In a spring-applied brake, this body carries the 24 V coil that pulls a steel armature 0.2 mm to release it, and the armature must drop at once when the current stops. From the outer pole face backward: the coil's bobbin is 36.3 inside, 52.4 outside and 22.3 long, and its two 1 mm leads leave outward at 80 degrees; the housing's seat lies at 28, 68.02 across and 4 deep, with M3 threads on radius 30.3 at 5, 125 and 245 degrees for 20 mm screws. Six springs, 5 across, 17 long and 35 N each with the brake applied, push on the armature (68 outside, 22.8 inside); three M3 screws on radius 31 at 65, 185 and 305 degrees hold the brake's plate and reach 6.7 past the pole face. A 21.8 mm shaft turns inside, and 20,000 bodies are made a year.

The body is a magnetic circuit first, so it is pressed and sintered from carbon-free iron powder, which keeps little remanence. Pressing also forms the coil's groove, 36 to 53 across and 23.5 deep, with 4.5 of iron left behind it for the flux.

Both poles are ground in one holding, the inner one 0.1 lower. The armature lands on the outer pole only, and the gap left at the inner one makes it drop quickly.

Twelve holes share the outer pole at 30 degree steps, and the 5 mm lead slot passes midway between two of them. The spring pockets are 5.5 across and 16.8 deep: a 17 mm spring less the 0.2 gap. The mounting screws sit in 6 mm counterbores 14 deep, so 20 mm screws reach 6 into the housing. A turned pilot of 67.94 centres the body in its seat, and the 22.8 bore clears the shaft by 0.5 all round.

CAD program (CadQuery, mm):

```python
"""Brake magnet body."""

from math import cos, radians, sin, tan
import cadquery as cq

FLANGE = 80
HALF = FLANGE / 2
LEAD_IN = 0.5
THREADS = {2: (0.4, 1.6, 2.4), 2.5: (0.45, 2.05, 2.9), 3: (0.5, 2.5, 3.4), 4: (0.7, 3.3, 4.5), 5: (0.8, 4.2, 5.5)}
DRILL_POINT = 140
SPACER_THREAD = 8.5
BRAKE_D = 68
BRAKE_BORE = 22.8
BRAKE_L = 28
COIL_GROOVE_D, COIL_GROOVE_DEPTH, LEAD_SLOT_W, LEAD_SLOT_ANGLE = (36, 53), 23.5, 5, 80
BRAKE_PILOT_D, BRAKE_PILOT_L = 67.94, 6
BRAKE_GAP = 0.2
RESIDUAL_GAP = 0.1  # the armature lands on the outer pole and stays clear of the inner one, so that it drops as soon as the coil is off
SPACER_R = 31
MOUNT_R, MOUNT_BORE_D, MOUNT_BORE_DEPTH = 30.3, 6, 14
SPRING_FITTED = 17
SPRING_POCKET_D = 5.5
SPRING_POCKET_DEPTH = SPRING_FITTED - BRAKE_GAP
SPACER_ANGLES = [LEAD_SLOT_ANGLE - 15 + 120 * k for k in range(3)]
MOUNT_ANGLES = [a - 60 for a in SPACER_ANGLES]
SPRING_ANGLES = [a + 30 for a in MOUNT_ANGLES + SPACER_ANGLES]


def polar(radius, angle):
    return radius * cos(radians(angle)), radius * sin(radians(angle))


def around(radius, angles):
    return [polar(radius, a) for a in angles]


def turned(*points):
    """A round feature from its (radius, z) outline."""
    return cq.Workplane("XZ").polyline(points).close().revolve(360, (0, 0, 0), (0, 1, 0))


def drill_depth(size, depth):
    """Full-diameter depth of the tap drill under a blind thread."""
    return depth + (1.6 if size == 2 else 3) * THREADS[size][0]


def tapped_hole(size, depth):
    """A blind tapped hole going up from z = 0, with the drill's point."""
    core, end = THREADS[size][1], drill_depth(size, depth)
    return turned(
        (0, 0),
        (size / 2, 0),
        (size / 2, depth),
        (core / 2, depth),
        (core / 2, end),
        (0, end + core / 2 / tan(radians(DRILL_POINT / 2))),
    )


def round_holes(points, diameter, depth):
    """Round holes going up from the pole faces at z = 0."""
    return cq.Workplane("XY").pushPoints(points).circle(diameter / 2).extrude(depth)


def coil_groove():
    """The coil's groove and the slot for its leads."""
    lead_slot = (
        cq.Workplane("XY")
        .box(HALF, LEAD_SLOT_W, COIL_GROOVE_DEPTH, centered=(False, True, False))
        .rotate((0, 0, 0), (0, 0, 1), LEAD_SLOT_ANGLE)
    )
    inner_pole = cq.Workplane("XY").circle(COIL_GROOVE_D[0] / 2).extrude(COIL_GROOVE_DEPTH)
    return cq.Workplane("XY").circle(COIL_GROOVE_D[1] / 2).extrude(COIL_GROOVE_DEPTH).union(lead_slot).cut(inner_pole)


rim, pilot, step = BRAKE_D / 2 + 0.2, BRAKE_PILOT_D / 2, BRAKE_L - BRAKE_PILOT_L
spacer_hole = tapped_hole(3, SPACER_THREAD).val()
spacer_holes = (
    cq.Workplane("XY")
    .pushPoints(around(SPACER_R, SPACER_ANGLES))
    .eachpoint(lambda loc: spacer_hole.moved(loc))
)

body = (
    turned(
        (BRAKE_BORE / 2, 0),
        (rim, 0),
        (rim, step),
        (pilot, step),
        (pilot, BRAKE_L - LEAD_IN),
        (pilot - LEAD_IN, BRAKE_L),
        (BRAKE_BORE / 2, BRAKE_L),
    )
    .cut(coil_groove())
    .cut(cq.Workplane("XY").circle(COIL_GROOVE_D[0] / 2).extrude(RESIDUAL_GAP))
    .cut(round_holes(around(MOUNT_R, SPRING_ANGLES), SPRING_POCKET_D, SPRING_POCKET_DEPTH))
    .cut(round_holes(around(MOUNT_R, MOUNT_ANGLES), MOUNT_BORE_D, MOUNT_BORE_DEPTH))
    .cut(round_holes(around(MOUNT_R, MOUNT_ANGLES), THREADS[3][2], BRAKE_L))
    .cut(spacer_holes)
)

result = body
```
